Two spacers hold a gripper's frame below the plate that bolts to the robot's wrist. Datum: the wrist's axis, on top of the frame; this is the one on the +x side, and the other is the same part turned half round.

The plate above is 504 x 180 x 12 mm, with 9 mm holes at (208,±60). The frame's beam under the spacer runs from x 188 to 268, with a nut groove at x 208. M8 x 60 screws with 1.6 mm washers go down through plate and spacer into nuts in that groove.

Air cylinders and their mounting blocks stand 30 mm above the frame and reach out to x 170; the plate must clear them. Air tubes pass at y -110. The pair carries 1.2 kN and counts as payload. We need 600 a year.

The height comes from the cylinders: they rise 30 mm, and 35 leaves 5 mm under the plate. The screw then passes 48.6 mm of washer, plate and spacer, with 11 left to reach through the groove's lips into the nut.

A plain block is enough. It is sawn from 80 x 35 mm aluminium flat bar to 180 mm, the plate's width, then drilled and tumbled. A wide foot suits the job, because the frame rocks on it whenever the arm brakes. Of its 80 mm, 64 stand on the beam; the inner 16 hang over the beam's edge.

It lies from x 172 to 252, 2 mm clear of the cylinder's block and flush with the plate's end. The groove at 208 then falls 4 mm off the block's middle, so the two 9 mm holes do too. Fitted the wrong way round, the holes miss the groove by 8 mm, and the fitter notices.

The part in CadQuery (millimetres):

```python
"""Riser. The origin is the middle of its foot, on top of the frame and 212 mm along x from the wrist's axis."""

import cadquery as cq

RISER = (80, 180, 35)
RISER_X = 212
PROFILE, FRAME = 40, (536, 560)
M8_CLEARANCE = 9

SIDE_BEAM_X = FRAME[0] / 2 - PROFILE
RISER_HOLES = [(SIDE_BEAM_X - PROFILE / 2 - RISER_X, y) for y in (-60, 60)]

result = (
    cq.Workplane("XY")
    .box(*RISER, centered=(True, True, False))
    .faces(">Z")
    .workplane(origin=(0, 0, 0))
    .pushPoints(RISER_HOLES)
    .hole(M8_CLEARANCE)
)
```
